This gear drives a toy robot's program and must let go at 0.14 N m in either direction, so that a child can hold the program without breaking it. It is 3.6 mm wide, turns loosely on a 6.2 mm journal at about 20 rpm and is driven by a 28-tooth gear of module 0.8 that lies 25.22 mm away and turns 1.25 times as fast. The shaft it must drive carries a fluted star 12.6 to 15 mm from the gear's inner face, 11 mm across, with 12 flutes of 45-degree flanks down to 4.92 mm radius; between the two the shaft is up to 7.8 mm thick, and the housing leaves a round space of 15.4 mm. The yearly number is 100,000.

The ratio and distance give 35 teeth of module 0.8. The slip clutch can be part of the same moulding if the material springs well, so it is acetal.

Six fingers stand on the inner face and reach 15 mm to the star. Each carries a ridge that fits a flute with 0.08 mm to spare, so it is unbent at rest. To slip, a ridge climbs 0.5 mm out of its flute. Over 15 mm that strains the finger by less than 1 %, which it can repeat many times. The fingers are 1.2 mm thick at the tip and thicken toward the root, which also gives the mould its draft. Lifted, they span 14.8 mm and clear the housing. The slip torque is an estimate to be tested.

A recess in the outer face leaves a 1.8 mm web with four ribs, so the gear cools evenly. The 6.35 mm bore keeps the full width as its bearing.

The model, in build123d:

```python
"""Spool gear. It turns on the journal of the shaft that it drives. Its inner face lies at Z = 0, and its fingers point
to -Z, where they slip round the shaft's star when the program is held."""

import functools
import math
from build123d import *

DRAFT = 0.6
WALL = 1.5
PLAY = 0.2  # running clearance
LEAD_IN = 0.3


def polar(r, angle, at=(0, 0)):
    return at[0] + r * math.cos(math.radians(angle)), at[1] + r * math.sin(math.radians(angle))


def bearing(a, b):
    return math.degrees(math.atan2(b[1] - a[1], b[0] - a[0]))


def turned(point, angle, about=(0, 0)):
    return polar(math.dist(about, point), bearing(about, point) + angle, about)


COARSE = 0.8
PRESSURE_ANGLE = 20
PINION = 10
SPOOL = 35
PINION_SHIFT = 0.3
THINNING = 0.08
FACE = 3.6
PIN_PLAY = 0.15
FINGERS = 6
FINGER_GAP = 1.4
RING_CLUTCH = dict(r=5.7, thick=1.2, lift=0.5, length=15, flutes=12)  # meant to give at 0.14 N m


def shift_of(teeth):
    return PINION_SHIFT * (teeth == PINION)


def involute(angle):
    return math.tan(angle) - angle


SPOOL_JOURNAL = 6.2


def disc(d, at=(0, 0)):
    with BuildSketch() as sketch:
        with Locations(at[:2]):
            Circle(d / 2)
    return sketch.sketch


def outline(corners):
    """A polygon; a third number rounds that corner."""
    if sum(a[0] * b[1] - b[0] * a[1] for a, b in zip(corners, [*corners[1:], corners[0]])) < 0:
        corners = corners[::-1]
    with BuildSketch() as sketch:
        Polygon(*[c[:2] for c in corners], align=None)
        for c in corners:
            if len(c) > 2:
                fillet(sketch.vertices().sort_by_distance((c[0], c[1], 0))[0], c[2])
    return sketch.sketch


def box(x0, x1, y0, y1, r=0):
    return outline([(x, y, r)[: 3 if r else 2] for x, y in ((x0, y0), (x1, y0), (x1, y1), (x0, y1))])


def square(w, h, at=(0, 0), r=0):
    return box(at[0] - w / 2, at[0] + w / 2, at[1] - h / 2, at[1] + h / 2, r)


def sector(r0, r1, a0, a1, at=(0, 0)):
    with BuildSketch() as sketch:
        with BuildLine():
            for r in (r0, r1):
                ThreePointArc(polar(r, a0, at), polar(r, (a0 + a1) / 2, at), polar(r, a1, at))
            for a in (a0, a1):
                Line(polar(r0, a, at), polar(r1, a, at))
        make_face()
    return sketch.sketch


def around(sketch, count, first=0):
    return [Rot(0, 0, first + 360 * k / count) * sketch for k in range(count)]


def prism(sketch, a, b, on=Plane.XY, draft=None, edge=0, bevel=0):
    """Solids from level a to level b that narrow toward b if they are over 3 deep; edge rounds and bevel chamfers that end."""
    draft = DRAFT * (abs(b - a) > 3.001) if draft is None else draft
    way, solids = on.z_dir * math.copysign(1, b - a), []
    for face in [f for s in (sketch if isinstance(sketch, list) else [sketch]) for f in s.faces()]:
        solid = Solid.extrude(on.offset(a).location * face, way * abs(b - a))
        if draft:
            solid = solid.draft([f for f in solid.faces() if abs(f.normal_at().dot(way)) < 0.01], Plane(on.offset(a).origin, z_dir=way), draft)
        if edge or bevel:
            rim = max(solid.faces(), key=lambda f: f.center().dot(way)).outer_wire().edges()
            solid = solid.fillet(edge, rim) if edge else solid.chamfer(bevel, None, rim)
        solids.append(solid)
    return solids


def pad(sketch, a, b, **how):
    add(prism(sketch, a, b, **how))


def pocket(sketch, a, b, **how):
    add(prism(sketch, a, b, **how), mode=Mode.SUBTRACT)


def seat(sketch, a, b, **how):
    """A bore without draft."""
    pocket(sketch, a, b, draft=0, **how)


def turning(corners, at=(0, 0), mode=Mode.ADD):
    """A section (radius, level) revolved about Z."""
    add(Pos(*at) * Solid.revolve(Plane.XZ.location * outline(corners).face(), 360, Axis.Z), mode=mode)


def mouth(d, level, way, at=(0, 0)):
    """The lead-in of a bore that runs that way from that level."""
    turning([(0, level), (d / 2 + LEAD_IN, level), (d / 2 - LEAD_IN, level + 2 * way * LEAD_IN), (0, level + 2 * way * LEAD_IN)], at, Mode.SUBTRACT)


@functools.cache
def teeth(count, module):
    """A spur gear's outline with a tooth on X; each flank is an arc through three points of its involute."""
    pitch, shift, angle = module * count / 2, shift_of(count), math.radians(PRESSURE_ANGLE)
    base, tip, root = pitch * math.cos(angle), pitch + module * (1 + shift), pitch - module * (1.25 - shift)
    half = lambda r: math.degrees((math.pi / 2 + 2 * shift * math.tan(angle) - THINNING) / count + involute(angle) - involute(math.acos(base / max(r, base))))
    foot = base if base > root + 0.1 else root
    edges = []
    for k in range(count):
        at = lambda r, side, k=k: polar(r, 360 * k / count + side * half(r))
        for side in (-1, 1):
            edges.append(Edge.make_three_point_arc(at(foot, side), at((foot + tip) / 2, side), at(tip, side)))
            if foot > root:
                edges.append(Edge.make_line(at(root, side), at(foot, side)))
        edges += [Edge.make_line(at(tip, -1), at(tip, 1)), Edge.make_line(at(root, 1), at(root, -1, k + 1))]
    return Face(Wire(edges))


def toothed(count, module, a, b):
    pad(teeth(count, module), a, b, draft=0)


def root_of(count, module):
    return module * (count / 2 - 1.25 + shift_of(count))


def vee(tip, foot, angle=0):
    """The corners of a V whose flanks lie at 45 degrees to the radius."""
    half = foot - tip + 0.2
    return [turned(p, angle) for p in ((foot, -half), (tip, -0.2), (tip, 0.2), (foot, half))]


def fingers(root, way, r, thick, lift, length, **_):
    """A clutch's fingers, sized at their tips; they stand that way from the level of their root."""
    half = 180 / FINGERS - math.degrees(FINGER_GAP / 2 / r)
    section = sector(r, r + thick, -half, half) + outline(vee(r - PLAY - lift, r + 0.2))
    add(around(prism(section, root + way * length, root, draft=-DRAFT)[0], FINGERS))


rim = root_of(SPOOL, COARSE) - 1.6
with BuildPart() as part:
    toothed(SPOOL, COARSE, 0, FACE)
    pocket(disc(2 * rim) - disc(SPOOL_JOURNAL + 4) - square(2 * rim + 2, 1.4) - square(1.4, 2 * rim + 2), FACE, WALL + 0.3)
    fingers(0, -1, **RING_CLUTCH)
    seat(disc(SPOOL_JOURNAL + PIN_PLAY), 0, FACE)
    mouth(SPOOL_JOURNAL + PIN_PLAY, 0, 1)

result = part.part
```
